The upright arm of a crane-hung glass lifter comes apart in the middle for transport. Its two outer tubes butt together, and an inner member joins them. Heights are from that butt joint.

- Both outer tubes: 80 × 60 mm with 4 mm walls, the 60 mm side running fore and aft, zinc coated inside.
- A 16 mm push-button locking pin crosses the 80 mm width at −52 mm. It is drawn for every dismantling.
- A 16 mm shoulder bolt crosses at +45 mm and stays in.
- Other fittings begin at +203 mm and −281 mm.
- Load at the joint: 8.7 kN of pull and 1.4 kN·m of fore-and-aft bending.
- It must slide apart by hand after months outdoors.
- 200 a year.

A standard 70 × 50 × 4 mm tube in S355 slides into the outer tubes' 72 × 52 mm inside. The 1 mm a side is there for weld seam, tolerance and zinc, so that the joint still comes apart by hand. It doesn't cover the worst tubes that EN 10219-2 allows: an 80 mm side may measure 79.2 mm with 4.4 mm walls, which leaves 70.4 mm for a spigot of up to 70.7 mm, even before seam and zinc. So each spigot must be tried in its two tubes before they are coated. Where it has less than 1 mm of play in all, either way, the seam inside is ground back or another tube taken. The spigot is sawn, cross-drilled and then hot-dip galvanized, since bare steel would rust fast in the joint.

Bending governs. With 1.4 kN·m, the 50 mm deep section sees about 105 MPa, and the pull adds 10.

It is 280 mm long, 140 mm in each outer tube. Over that length the bending becomes a couple of 1.4 / 0.14 = 10 kN on the tube walls; half the length would double it. The long overlap also limits the lean that the play allows to about 0.8° on each side of the joint.

Two 16.5 mm holes, 88 and 185 mm from the lower end, match the pin and the bolt. They cross the side walls at mid-depth, where bending stress is lowest. Each hole wall sees about 68 MPa from the pull.

CAD program (CadQuery, mm):

```python
"""Arm spigot. It stands on z = 0, its lower end; the butt joint is at z = 140.

The constants in _Z are heights above the lifter's rotation axis, where the joint is at 427.
"""

import cadquery as cq

PIN_HOLE = 16.5
ARM_INNER = (70, 50)
ARM_WALL = 4
MIDDLE_Z = 427
ARM_OVERLAP = 140  # the length of spigot inside each outer tube
ARM_SPIGOT_Z = (MIDDLE_Z - ARM_OVERLAP, MIDDLE_Z + ARM_OVERLAP)
FOOT_PIN_Z = 375
BOLT_Z = 472

w, h = ARM_INNER
start, end = ARM_SPIGOT_Z

bore = (
    cq.Workplane("XY")
    .rect(w - 2 * ARM_WALL, h - 2 * ARM_WALL)
    .extrude(end - start)
    .edges("|Z")
    .fillet(1)
)

# Holes go right across
holes = (
    cq.Workplane("YZ")
    .pushPoints([(0, z - start) for z in (FOOT_PIN_Z, BOLT_Z)])
    .circle(PIN_HOLE / 2)
    .extrude(w, both=True)
)

result = (
    cq.Workplane("XY")
    .rect(w, h)
    .extrude(end - start)
    .edges("|Z")
    .fillet(ARM_WALL + 1)
    .cut(bore)
    .cut(holes)
)
```
